- Two of these carry the ends of a laser engraver's moving beam. Each rolls along a side rail on three wheels and holds the drive motor.
- Datum: the rail's axis; x along the rail, y up.
- Upper wheels: M5 axles at (±35, 20.86).
- Lower wheel: M5 axle at (0, -20.86) in an eccentric with 1 mm throw and an 8.8 mm spigot, 2.5 mm long, that turns in the plate.
- Motor: centre (0, 36), 42.3 mm square, 22 mm pilot, four M3 screws on a 31 mm square.
- Beam: 20 x 20 mm, butting on the plate at (29, 74), with an M5 thread on its axis; an M5 bracket hole below it at (29, 53).
- Bench: y = -48.
- Loads: 50 N down from the beam; 400 N clamp on each axle.
- 6,000 a year, left and right; no press tool or mould.

All the neighbours bolt to one plane, so this is a flat plate, laser cut from 5 mm black cast acrylic. With through cuts only, the same piece serves left and right.

The axle holes are 5.2 mm, close on M5, because they place the wheels. The beam's holes are 5.5 mm to leave room for squaring. The motor gets a 22.5 mm hole for its pilot and 3.6 mm holes for its screws.

The eccentric turns in a 9 mm hole, 1 mm off the centre line. At mid-setting the axle is then central and can move up or down. A small tab runs down to y = -30 beneath it; without the tab, the edge at -26.5 would leave only 1.1 mm of acrylic under the hole.

The upper part reaches y = 84, level with the beam's top. On the side away from the beam it stops at x = -20, just past the motor's screws. The beam's 50 N on one M5 screw presses the hole at about 2 MPa.

CAD program (FreeCAD, mm):

```python
"""Side plate."""

import FreeCAD as App
import Part
from FreeCAD import Vector

RAIL = 20
RAIL_Z = 48
V_TOP = 8.9
BEAM_Y = 13
BEAM_Z = 122
BRACKET_HOLE = 11
PLATE = 5
EDGE_R = 1
M5_CLEAR, M5_CLOSE, M3_CLEAR = 5.5, 5.2, 3.6
SIDE_OUTLINE = [(43, BEAM_Z + RAIL / 2 - RAIL_Z), (-20, BEAM_Z + RAIL / 2 - RAIL_Z), (-20, 36), (-25, 31), (-38, 31), (-43, 26), (-43, 13),
                (-19, -26.5), (-9, -26.5), (-6, -30), (6, -30), (9, -26.5), (19, -26.5), (43, 13)]
WHEEL_D = 24
CROWN = 6.7
WHEEL_X = 35
PRELOAD = 0.04  # the eccentric presses the tyres into the grooves
AXLE_Y = RAIL / 2 + WHEEL_D / 2 - (V_TOP - CROWN) / 2 - PRELOAD
THROW = 1
SPIGOT_HOLE = 9
MOTOR_HOLES = 31
PILOT = 22
MOTOR_Y = 36
GANTRY_Y = -16


def grid(x, y):
    return [(i * x / 2, j * y / 2) for i in (-1, 1) for j in (-1, 1)]


def plate(outline, holes, thickness=PLATE, radius=EDGE_R):
    """A flat plate with rounded corners; holes are (x, y, diameter)."""
    wire = Part.makePolygon([Vector(x, y, 0) for x, y in outline + outline[:1]])
    part = Part.Face(wire).extrude(Vector(0, 0, thickness))
    part = part.makeFillet(radius, [e for e in part.Edges if e.BoundBox.ZLength > thickness / 2])
    return part.cut([Part.makeCylinder(d / 2, thickness, Vector(x, y, 0)) for x, y, d in holes])


def hole_grid(x, y, d, at_y=0):
    return [(px, py + at_y, d) for px, py in grid(x, y)]


AXLE_HOLES = [(x, AXLE_Y, M5_CLOSE) for x in (-WHEEL_X, WHEEL_X)]
DRIVE_HOLES = AXLE_HOLES + [(THROW, -AXLE_Y, SPIGOT_HOLE), (0, MOTOR_Y, PILOT + 0.5)] + hole_grid(MOTOR_HOLES, MOTOR_HOLES, M3_CLEAR, MOTOR_Y)

x, y = BEAM_Y - GANTRY_Y, BEAM_Z - RAIL_Z

result = plate(SIDE_OUTLINE, DRIVE_HOLES + [(x, y, M5_CLEAR), (x, y - RAIL / 2 - BRACKET_HOLE, M5_CLEAR)])
Part.show(result)
```
